A drone's arm folds on a flat tongue that turns in a fork. When the lock is loosened, the arm should sink slowly and not drop. This part is the rubbing layer between the tongue and one cheek of the fork.

Measured from the pivot, x along the arm and y up:

- The tongue is 25 mm thick and the fork 25.7 mm wide. The other side needs 0.2 mm of play.
- A 6 mm pivot pin passes at (0, 0), and a 6 mm lock screw at (18, 0).
- The tongue's flat face ends 4.87 mm below the pivot. It runs from about x = -6.6 at that edge to x = 27.
- Springs press the joint together with 1,300 N; about 3.3 N m of friction is wanted.
- The arm swings through 90 degrees, by hand, a few times a day, in wet weather.
- Both metal faces are anodised aluminium.
- 360 are needed a year.

Two anodised faces rubbing under 1,300 N would wear each other, so a softer layer goes between them. Phenolic laminate comes as flat sheet, stands water and bonds well. It is laser-cut and glued to the tongue, so that it rubs on one face only.

The gap sets the thickness: 25.7 - 25 - 0.2 = 0.5 mm.

The outline uses the face that is there. It reaches 4.8 mm below the pivot, just inside the tongue's edge, and 8 mm above it, and runs from x = -5.5 to 24. That leaves about 300 mm² after the holes, or at least 4 MPa, since the cheek never covers it fully. Corners are rounded to 4 mm.

Both holes are 6.3 mm, so neither pin nor screw rubs on the laminate's edge. The friction itself has to be measured on a finished hinge.

CAD program (build123d, mm):

```python
"""Friction shim. Its origin is the pivot."""

from build123d import *

PIN_D = 6
SHIM_T = 0.5
LOCK_X = 18


def outline(points, plane=Plane.XY, radius=0):
    """A sketch through the points; a point's third number, or radius, rounds its corner."""
    flat = [p[:2] for p in points]
    area = sum(a[0] * b[1] - b[0] * a[1] for a, b in zip(flat, flat[1:] + flat[:1]))
    with BuildSketch(plane) as sketch:
        Polygon(*(flat if area > 0 else flat[::-1]), align=None)
        for p in points:
            if r := p[2] if len(p) > 2 else radius:
                fillet(sketch.vertices().sort_by_distance((p[0], p[1], 0))[0], r)
    return sketch.sketch


with BuildPart() as part:
    with BuildSketch():
        add(outline([(-5.5, -4.8), (LOCK_X + 6, -4.8), (LOCK_X + 6, 8), (-5.5, 8)], radius=4))
        with Locations((0, 0), (LOCK_X, 0)):
            Circle(PIN_D / 2 + 0.15, mode=Mode.SUBTRACT)
    extrude(amount=SHIM_T)

result = part.part
```
